The outer end of a mower's track drive shaft runs in a sealed self-aligning bearing, 72 mm outside and 23 mm wide. This piece holds it in a 6 mm steel side plate.

Take the plate's inner face as datum. The plate has an 84.3 mm hole on the shaft's axis and four 6.6 mm holes on a 104 mm circle, for M6 screws put in from outside. The bearing is already on the 35 mm shaft, where it reaches from 20 mm inboard of the datum to 3 mm outboard, and enters from the inboard side. The shaft is located at its other end, so the bearing's outer ring must be free to move about 1 mm along the axis.

Radial load is 2.6 kN at peak track pull. Inboard there is room for 40 mm of depth and 180 mm of diameter. Wet grass and grit reach both sides. 600 a year.

The round seat and the round hole in the plate must share an axis, which makes this a lathe job. I turn it from thick-walled 6061-T6 tube. Bare aluminium doesn't rust, so the seat needs no coat that would spoil its fit.

A flange of 124 x 20 mm lies against the plate's inner face, and an 84 mm spigot, 8 mm long, centres it in the hole. The radial load passes through that spigot: 2,600 / (84 x 6) = 5 MPa. The screws only clamp, in four M6 threads tapped in the flange.

The seat opens inboard. It is 72.02 mm in diameter, so the ring can slide, and 24 mm deep for the 23 mm bearing, which gives the 1 mm of float. A lip with a 66 mm bore narrows the outer end and stops the ring, while the shaft stays clear.

The part in CadQuery (millimetres):

```python
"""Bearing housing.

Z points outboard. z = 0 is the flange's inboard face; the plate's inner face lies at z = 20.
"""

import cadquery as cq

LEAD_IN = 0.5  # chamfer on bores and shaft ends
DRIVE_BEARING = (35, 46, 72, 23)
HOUSING_SEAT = (DRIVE_BEARING[2] + 0.02, DRIVE_BEARING[3] + 1)  # the outer ring floats: the shaft is located at its other end
HOUSING_D, HOUSING_T, HOUSING_SPIGOT, HOUSING_LIP, HOUSING_PCD = 124, 20, (84, 8), 66, 104

seat, wide, c = HOUSING_SEAT[0] / 2, HOUSING_SEAT[1], LEAD_IN
flange, spigot, end, lip = HOUSING_D / 2, HOUSING_SPIGOT[0] / 2, HOUSING_T + HOUSING_SPIGOT[1], HOUSING_LIP / 2
housing = (
    cq.Workplane("XZ")
    .polyline([(seat + c, 0), (flange - c, 0), (flange, c), (flange, HOUSING_T - c), (flange - c, HOUSING_T), (spigot, HOUSING_T), (spigot, end - c), (spigot - c, end),
               (lip + c, end), (lip, end - c), (lip, wide), (seat, wide), (seat, c)])
    .close()
    .revolve(360, (0, 0, 0), (0, 1, 0))
    .copyWorkplane(cq.Workplane("XY", origin=(0, 0, HOUSING_T)))
    .polarArray(HOUSING_PCD / 2, 0, 360, 4)
    .hole(6)
)

result = housing
```
